A sprung idler keeps a simulator's drive belt tight. Design the piece that holds the idler and joins it to the spring's draw bolt. Take the idler's axis, which is upright, and the belt's mid-plane as datum.
- The idler is 69 mm across its flanges. Its fixed sleeve is 42 mm long, with a 12 mm bore for an M12 × 70 screw that goes in from above.
- The draw bolt is M20. It lies in the mid-plane, square to the axis, and its end reaches up to 42 mm from the axis.
- A fixed web stands 101 mm from the axis on the bolt's side. The piece moves up to 5 mm away from it, and a 10 mm lock nut must fit between them.
- The deck is 69 mm above the mid-plane.
- Pull: 4.4 kN, at most 6.1 kN. Sixty a year.

To keep the pull central, the idler is held on both sides. That makes a fork, milled from one piece of 6061-T6, as a screwed one would put joints in the load path.

The arms are 14 mm thick, 44 mm wide and 42 mm apart, so the screw clamps them on the sleeve. The upper arm has a 12.1 mm hole and the lower one an M12 thread over its full 14 mm; no nut is needed below. On a sharp edge the screw's head couldn't sit flat: the fillet under the head is up to 13.7 mm across, 1.6 mm more than the upper hole. So the top of that hole has a 1 mm × 45° chamfer, which opens it to 14.1 mm.

The back bends most. Each arm pulls with 3.05 kN, 28 mm from the bolt: 85 N m. With the M20 thread taken out, 24 × 30 mm of metal remains, and the stress is about 24 MPa. The 30 mm depth also gives the bolt a thread one and a half diameters long.

The back ends 78 mm from the axis. With the 10 mm nut in place, 13 mm stays free before the web. Its outer corners slope off, where they carry little.

The part in CadQuery (millimetres):

```python
"""Idler fork. About the idler's axis, the draw bolt toward -x."""

import cadquery as cq

FORK_W, FORK_GAP, FORK_ARM, FORK_BACK, FORK_NOSE = 44, 42, 14, (48, 78), 20
DRAW_D = 20
PIN_BORE = 12.1
HEAD_CHAMFER = 1  # clears the fillet under the screw's head

half = FORK_GAP / 2
# x, z and corner radius
side = [
    (-FORK_BACK[0], half, 8.5),
    (FORK_NOSE, half, 0),
    (FORK_NOSE, half + FORK_ARM, 3),
    (-FORK_BACK[0] - 10, half + FORK_ARM, 10),
    (-FORK_BACK[1], 16, 4),
]
outline = [(x, z) for x, z, r in side] + [(x, -z) for x, z, r in side[::-1]]

fork = cq.Workplane("XZ").polyline(outline).close().extrude(FORK_W / 2, both=True)
for x, z, r in side:
    if r:
        fork = (
            fork.edges("|Y")
            .filter(lambda e: abs(e.Center().x - x) < 0.01 and abs(abs(e.Center().z) - z) < 0.01)
            .fillet(r)
        )

fork = (
    fork.faces(">Z").workplane(origin=(0, 0, 0))
    .cskHole(PIN_BORE, PIN_BORE + 2 * HEAD_CHAMFER, 90, depth=FORK_ARM)
    .faces("<Z").workplane(origin=(0, 0, 0))
    .hole(12, FORK_ARM)
    .faces("<X").workplane(origin=(0, 0, 0))
    .hole(DRAW_D, FORK_BACK[1] - FORK_BACK[0])
)

result = fork
```
